- Drives the output gear of a servo, and so carries the largest tooth force in the train: 211 N at stall, from 0.58 N m.
- Output gear: 33 teeth, module 0.5, 25 degrees, shift -0.25, centres 11.0 mm, brass.
- Runs on a hardened 2.0 mm pin.
- Heights from the end next to the output gear: that gear from 0.1 to 4.9 mm; a hardened steel wheel, bore 6.0 mm, to be fixed on from 5.3 to 7.7 mm; a bush face at 7.8 mm.
- Another pinion turns on the same pin 0.1 mm below the datum.
- 177 rpm unloaded, greased, 30,000 a year.

Eleven teeth follow from the centres: 2 x 11.0 / 0.5 - 33. At 25 degrees they have stout roots, and a shift of +0.25 matches the output gear. The nominal load is 211 / (4.8 x 0.5) = 88 MPa; with root shape and notch about 340 is estimated. 42CrMo4 as bought at 30 HRC yields at 750, so no heat treatment is needed here.

The pinion is 7.7 mm long and fills the space between its neighbours. Its teeth are hobbed over the whole length, then stand 6.04 mm across the tips over the last 2.4 mm, where they press into the steel wheel. The shoulder left by the full teeth sets the wheel's height.

The bore is reamed to 2.03 mm. The press squeezes it slightly, and the margin keeps it free on the pin. From bore to tooth root there is 1.2 mm of steel.

CAD program (CadQuery, mm):

```python
"""Third pinion. z = 0 is its end in the steel wheel; the brief's heights run from the other end."""

from math import acos, cos, pi, radians, sin, tan
import cadquery as cq

DECK_Z = 27.4


class Gear:
    def __init__(self, module, teeth, shift, backlash=0.02, pressure_angle=20):
        self.module = module
        self.teeth = teeth
        self.shift = shift
        self.backlash = backlash
        self.pressure_angle = pressure_angle

    @property
    def pitch_r(self):
        return self.module * self.teeth / 2

    @property
    def tip_r(self):
        return self.pitch_r + self.module * (1 + self.shift)

    @property
    def root_r(self):
        return self.tip_r - 2.25 * self.module


PINION_3 = Gear(0.5, 11, 0.25, 0.02, 25)
END_PLAY = 0.1
GEAR_GAP = 0.4
BREAK = 0.1
SMALL_LEAD_IN = 0.2
FACE_1 = 1
FACE_2 = 1.2
FACE_3 = 2.4
FACE_4 = 4.8
BORE_3 = 6
BORE_LEAD_IN = 0.15
STUB_PRESS = 0.04  # inside the steel wheel the teeth are turned down to this much over its bore, for a press fit
PIN_BORE = 2.03
BUSH_PROUD = 0.2
GEAR_1_Z = DECK_Z + BUSH_PROUD + END_PLAY
WHEEL_2_Z = GEAR_1_Z + FACE_1 + GEAR_GAP
GEAR_3_Z = WHEEL_2_Z + FACE_2 + GEAR_GAP
WHEEL_4_Z = GEAR_3_Z + END_PLAY
WHEEL_3_Z = WHEEL_4_Z + FACE_4 + GEAR_GAP
GEARS_TOP = WHEEL_3_Z + FACE_3
PINION_3_L = GEARS_TOP - GEAR_3_Z


def turned(points):
    """A round piece, from the (radius, height) corners of half its section."""
    return cq.Workplane("XZ").polyline(points).close().revolve(360, (0, 0, 0), (0, 1, 0))


def tooth_gaps(gear, height):
    """The gaps between involute teeth; a tooth points along +x."""
    angle = radians(gear.pressure_angle)
    base_r, outer_r = gear.pitch_r * cos(angle), gear.tip_r + 0.1 * gear.module
    thickness = gear.module * (pi / 2 + 2 * gear.shift * tan(angle)) - gear.backlash

    def flank_point(r):
        roll = acos(min(base_r / r, 1))
        half_gap = pi / gear.teeth - thickness / (2 * gear.pitch_r) - (tan(angle) - angle) + (tan(roll) - roll)
        return r * cos(half_gap), r * sin(half_gap)

    start_r = gear.root_r + 0.25 * gear.module
    flank = [flank_point(start_r + (outer_r - start_r) * k / 5) for k in range(6)]
    other = [(x, -y) for x, y in flank]
    gap = (
        cq.Workplane("XY")
        .moveTo(*flank[0])
        .spline(flank[1:], includeCurrent=True)
        .lineTo(outer_r + gear.module, 0)
        .lineTo(*other[-1])
        .spline(other[-2::-1], includeCurrent=True)
        .threePointArc((gear.root_r, 0), flank[0])
        .close()
        .extrude(height)
        .val()
    )
    return (
        cq.Workplane("XY")
        .polarArray(0, 180 / gear.teeth, 360, gear.teeth)
        .eachpoint(lambda loc: gap.moved(loc))
    )


pinion = PINION_3
length = PINION_3_L
stub = FACE_3
wheel_bore = BORE_3
pin_bore = PIN_BORE

low, tip, bore = (wheel_bore + STUB_PRESS) / 2, pinion.tip_r, pin_bore / 2
body = turned([
    (bore, BORE_LEAD_IN),
    (bore + BORE_LEAD_IN, 0),
    (low - SMALL_LEAD_IN, 0),
    (low, SMALL_LEAD_IN),
    (low, stub),
    (tip, stub),
    (tip, length - BREAK),
    (tip - BREAK, length),
    (bore + BORE_LEAD_IN, length),
    (bore, length - BORE_LEAD_IN),
])

result = body.cut(tooth_gaps(pinion, length))
```
